A bench dispenser fills microplates that lie on a moving carrier. For low plates, a loose adapter goes between carrier and plate and seats the plate 18 mm higher, nearer the tips.

- Below, it sits in the carrier's nest like a plate: 127.76 x 85.48 mm with 3.2 mm corners. The nest measures 128.4 x 86.2 mm, and its corner walls are 4 mm high.
- A clip pushes one lower corner sideways with 3.7 N.
- On top it takes plates of 127.76 x 85.48 mm (±0.25), set in from above by hand. They weigh up to 3 N.
- The pump cover passes 51 mm above the nest's floor, and the plate must pass under it too.
- A belt drive starts and stops the carrier at every column, so weight counts.
- It is lifted in and out by hand, gets splashed with reagent and is wiped with 70% ethanol.
- We need 1,000 a year.

The adapter has to be a plate below and a nest above. I mill it from 6061 and anodise it, since both faces locate something and 1,000 a year does not call for a mould.

The foot is 127.76 x 85.48 mm. The upper nest is 128.4 x 86.2 mm, so the largest plate still has 0.39 mm of play in length. Its walls must stand outside the foot, so the top grows to 137 x 94 mm. This overhang starts 14 mm up, well above the carrier's 4 mm walls, and gives fingers an edge to lift by.

The nest's walls stop short of all four corners. A round cutter then leaves no inside radius for a plate to ride up on. A 1 mm chamfer leads the plate in. A pad 2 mm high lies under the wells.

The foot is hollow, with a 4 mm skirt under a 4 mm floor. That removes 77.5 x 119.8 x 14 mm, about 350 g that the belt would have to move.

CAD program (CadQuery, mm):

```python
"""Plate adapter."""

import cadquery as cq

LEAD_IN = 1
NEST, SBS, SBS_R = (86.2, 128.4), (85.48, 127.76), 3.2  # SBS nest and SBS footprint
ADAPTER, ADAPTER_FOOT, ADAPTER_FLOOR, ADAPTER_H, PAD = (94, 137), 14, 18, 22.5, (71, 110, 2)


def slab(size, z, r):
    """A centred block between the given heights, with upright corners of radius r."""
    return cq.Workplane("XY", origin=(0, 0, z[0])).rect(*size).extrude(z[1] - z[0]).edges("|Z").fillet(r)


foot = slab(SBS, (0, ADAPTER_FOOT), SBS_R)
adapter = slab(ADAPTER, (ADAPTER_FOOT, ADAPTER_H), 5)

# SBS nest with its lead-in
nest = cq.Workplane("XY", origin=(0, 0, ADAPTER_FLOOR)).rect(*NEST).extrude(ADAPTER_H - ADAPTER_FLOOR)
rim = cq.selectors.BoxSelector(
    (-NEST[0] / 2 - 0.5, -NEST[1] / 2 - 0.5, ADAPTER_H - 0.5),
    (NEST[0] / 2 + 0.5, NEST[1] / 2 + 0.5, ADAPTER_H + 0.5),
    boundingbox=True,
)
adapter = adapter.cut(nest).edges(rim).chamfer(LEAD_IN)

# open corners
corners = (
    cq.Workplane("XY", origin=(0, 0, ADAPTER_FLOOR))
    .rarray(*ADAPTER, 2, 2)
    .rect(18, 20)
    .extrude(ADAPTER_H)
)

adapter = (
    adapter.union(foot)
    .cut(corners)
    .union(slab(PAD[:2], (ADAPTER_FLOOR, ADAPTER_FLOOR + PAD[2]), 4))
    .cut(slab((SBS[0] - 8, SBS[1] - 8), (0, ADAPTER_FOOT), 9))
)

result = adapter
```
